- Counterweight at the rear of a pushed pool chair, whose bather hangs out ahead of the front wheels. Weight counts most at the very rear.
- Each side carries a stack of three against a vertical side plate: at least 17 kg a side, and under 8 kg apiece so that one person can hang them. 1,200 pieces a year.
- Datum: centre of the round cover that encloses them; x to the rear, z up, in mm.
- Room: the cover's inside radius is 190 at 60 mm from the side plate. The castors below sweep up to z −42.
- Pegs, 18 in diameter, stand 58 out from the side plate at (−15, 17) and (125, 17).
- M16 bolts at (40, 147) and (115, 97).
- A 20 mm cover post passes at (75, 122), and shifts up to 3.5 mm as the cover warms.
- Damp, chlorinated air.

The room is a flat round pocket, so plain thick plate fills it best. I cut the piece by laser from 20 mm S235 and powder-coat it. Three make 60 mm, so the pegs reach well into the outermost.

The outline is a 185 mm radius, 5 mm inside the cover. It is cut off at z −36, which leaves 5 mm over the castors once the plate hangs, 1 mm low, on its pegs, and at x −47 in front. Plate further forward would weigh as much and hold less. One piece comes to 6.5 kg and a stack to 19.6.

Holes for pegs and bolts are all 20 mm. On the 18 mm pegs that is easy to hang by hand, and the plate stays put while the bolts go in. The post's hole is 32 mm, 6 mm clear all round if the plate is centred on its pegs. It needs most of that: the plate has 1 mm of play round each peg, and can be bolted up both tilted and off to a side. The post's hole lies 105 mm above the pegs, which are 70 mm either side of their middle, so it can be √(1² + (105/70)²) = 1.8 mm off. The post may then need 3.5 + 1.8 = 5.3 mm, which leaves 0.7. In a 28 mm hole it would run into the ballast by 1.3.

The model, in build123d:

```python
"""Ballast cheek, drawn flat: x to the rear, y up (the brief's z). The brief's datum, the cover's centre, lies at (HUB_X, HUB_Z)."""

from build123d import *

HUB_X = 255
HUB_Z = 218
POST_D = 20
REAR_POSTS = [(20, 250), (330, 340)]
BALLAST_T = 20
BALLAST_HOLE = 20
CHEEK_R, CHEEK_FRONT, CHEEK_FOOT = 185, 208, 182  # the castors swing under the plates
CHEEK_BOLTS, CHEEK_PEGS = [(295, 365), (370, 315)], [(240, 235), (380, 235)]  # the plates hang on the pegs until they are bolted


def plate(face, thick, holes=()):
    """A flat piece on z = 0 with round holes (x, y, diameter)."""
    with BuildPart() as flat:
        with BuildSketch():
            add(face)
            for x, y, d in holes:
                with Locations((x, y)):
                    Circle(d / 2, mode=Mode.SUBTRACT)
        extrude(amount=thick)
    return flat.part


with BuildSketch() as outline:
    with Locations((HUB_X, HUB_Z)):
        Circle(CHEEK_R)
    with Locations((CHEEK_FRONT, CHEEK_FOOT)):
        Rectangle(2 * CHEEK_R, 2 * CHEEK_R, align=Align.MIN, mode=Mode.INTERSECT)
    fillet([v for v in outline.vertices() if v.X < CHEEK_FRONT + 1 or v.Y < CHEEK_FOOT + 1], 10)

# the post shifts by 3.5, and the plate's play on its pegs takes up to 1.8 more
result = plate(outline.face(), BALLAST_T, [*((*p, BALLAST_HOLE) for p in CHEEK_BOLTS + CHEEK_PEGS), (*REAR_POSTS[1], POST_D + 12)])
```
